One of two hinged blades of a small drone's rotor that turns anticlockwise seen from above. Datum in mm: hinge pin at x 0, rotor axis at x -6.7, z from the hub's lower plate.

- Hub: plates at z 0 and 2.5, ends of 3.5 radius round the pin, pin 2.35 across. A central post, 5.2 across, stands on the rotor axis. The blade must swing back 90 degrees and straighten by spin alone.
- Lift per blade: 0.13 N at 6,000 rpm in hover and 0.22 N at 7,900 rpm.
- Room: the next rotor's centre is 114 away, so stay within 50 of the pin. The arm beneath rises from z -6 at 20 from the rotor axis to z -2.5 at 54.
- It will hit walls, furniture and fingers. It should bend and recover, and have no sharp edge.
- Pull at the pin should stay near 9 N at full speed.
- 800,000 a year.

Crashes choose the material: polypropylene bends and springs back where a stiffer plastic would snap. It is also light. The blade weighs about 0.5 g, and with its centre 26 mm from the rotor axis it pulls with some 9 N at 7,900 rpm.

The wing reaches 48 mm from the pin. Its chord is widest, 14 mm, at 12 mm out and narrows to about 8 mm at the tip. The angle falls from 19 degrees to 14, because the tip moves faster. The leading edge is the high one, toward +y. Toward the tip the trailing edge rises, which keeps it clear of the climbing arm.

The section is an aerofoil, 1.3 mm thick near the root and 0.95 mm at the tip. Both edges are 0.3 mm, thick enough to fill and blunt enough for fingers, and the mould parts along them.

The root is 2.38 mm thick between plates 2.5 mm apart, with a 2.6 mm bore, so it swings freely. Its top has a pocket 0.5 mm deep.

CAD program (CadQuery, mm):

```python
"""Anticlockwise blade."""

import math
import cadquery as cq

PLAY = 0.2  # between mouldings that move
HUB_PIN_D = 2.4
HUB_Z = (17.6, 18.8, 21.3, 22.8)  # faces of the lower and the upper plate
BLADE_ROOT_R, BLADE_ROOT_L, BLADE_PLAY = 3.1, 9.2, 0.12
WING = [(3.7, (4.8, 20.7), (-3.5, 18.3), 1.3), (7, (5.8, 20.8), (-6.1, 16.9), 1.25), (12, (6, 20.8), (-7.3, 16.3), 1.2), (19, (5.9, 20.6), (-7.1, 16.5), 1.1),
        (28, (5.3, 20.4), (-6.1, 17.1), 1.05), (38, (4.7, 20.3), (-4.9, 17.9), 1), (48.5, (4.1, 20.3), (-3.5, 18.4), 0.95)]
AEROFOIL = [(0, 0), (0.03, 0.45), (0.1, 0.76), (0.3, 1), (0.55, 0.97), (0.8, 0.78), (0.92, 0.46), (1, 0)]  # share of the chord, and of the thickness above that of the edges
WING_EDGE = 0.3
WING_CAMBER = 0.05  # the blades are drawn as in flight, coned up a little to clear the front arms; at rest their tips droop by 1 in the hub's play
MIRROR = (1, -1)


def camber_line(row):
    """Leading edge, middle and trailing edge of a wing section."""
    x, (y0, z0), (y1, z1), _ = row
    return [cq.Vector(x, y0, z0), cq.Vector(x, (y0 + y1) / 2, (z0 + z1) / 2 + WING_CAMBER * (y0 - y1)), cq.Vector(x, y1, z1)]


def aerofoil(row):
    """A round nose and a fine trailing edge about the camber line; the mould parts in the two narrow lands."""
    line, thick = cq.Edge.makeThreePointArc(*camber_line(row)), row[3]
    top, bottom = [
        [line.positionAt(share) + cq.Vector(0, 0, side * (WING_EDGE + full * (thick - WING_EDGE)) / 2) for share, full in AEROFOIL]
        for side in MIRROR
    ]
    steps = [math.sqrt(share) for share, _ in AEROFOIL]
    return cq.Wire.assembleEdges([
        cq.Edge.makeSpline(top, parameters=steps),
        cq.Edge.makeLine(top[-1], bottom[-1]),
        cq.Edge.makeSpline(bottom, parameters=steps),
        cq.Edge.makeLine(bottom[0], top[0]),
    ])


def under_wing(reach=25.0):
    """All that lies under the wing's middle surface."""
    sections = []
    for row in WING:
        lead, middle, trail = camber_line(row)
        x = row[0]
        corners = [trail, cq.Vector(x, -reach, trail.z), cq.Vector(x, -reach, -10), cq.Vector(x, reach, -10), cq.Vector(x, reach, lead.z), lead]
        sides = [cq.Edge.makeLine(a, b) for a, b in zip(corners, corners[1:])]
        sections.append(cq.Wire.assembleEdges([cq.Edge.makeThreePointArc(lead, middle, trail), *sides]))
    return cq.Workplane(obj=cq.Solid.makeLoft(sections))


def anticlockwise_blade():
    """Drawn about its pin, along +x, with the leading edge toward +y; the brief's z 0, the top of the hub's lower plate, is z 18.8 here."""
    low, high = HUB_Z[1] + BLADE_PLAY / 2, HUB_Z[2] - BLADE_PLAY / 2

    (x0, _, _, _), (x1, (lead1, _), (trail1, _), _) = WING[0], WING[-1]
    plan = (
        cq.Workplane("XY", origin=(0, 0, 12))
        .polyline([(x0 - 1, -9), (x1 - 9, -9), (x1 - 2.1, trail1 - 0.4), (x1 - 0.9, trail1 + 0.7),
                   (x1 - 0.1, lead1 - 0.4), (x1 - 0.9, lead1 + 0.4), (x1 - 9, 9), (x0 - 1, 9)])
        .close()
        .extrude(12)
        .edges("|Z")
        .edges(cq.selectors.BoxSelector((x1 - 1, trail1, 0), (x1, lead1, 30)))
        .fillet(0.8)
    )
    wing = cq.Workplane(obj=cq.Solid.makeLoft([aerofoil(row) for row in WING])).intersect(plan)

    neck = (
        cq.Workplane("XY", origin=(3.6, 0, 15))
        .ellipse(BLADE_ROOT_L - 3.6, BLADE_ROOT_R + 0.1)
        .extrude(high - 15)
    )
    below = cq.Workplane("XY", origin=(-5, -5, 10)).box(WING[0][0] + 5, 10, low - 10, centered=False)
    pocket = (
        cq.Workplane("XY", origin=(3.6, 0, high))
        .ellipse(BLADE_ROOT_L - 4.5, BLADE_ROOT_R - 0.7)
        .extrude(-0.5)
        .intersect(cq.Workplane("XY", origin=(3.6, 0, high)).box(20, 20, 4, centered=(False, True, True)))
    )
    root = (
        cq.Workplane("XY", origin=(0, 0, 15))
        .circle(BLADE_ROOT_R)
        .extrude(high - 15)
        .union(neck)
        .cut(under_wing())
        .cut(below)
        .cut(pocket)
    )

    pin = cq.Workplane("XY", origin=(0, 0, low - 1)).circle((HUB_PIN_D + PLAY) / 2).extrude(high - low + 2)
    return wing.union(root).cut(pin)


result = anticlockwise_blade()
```
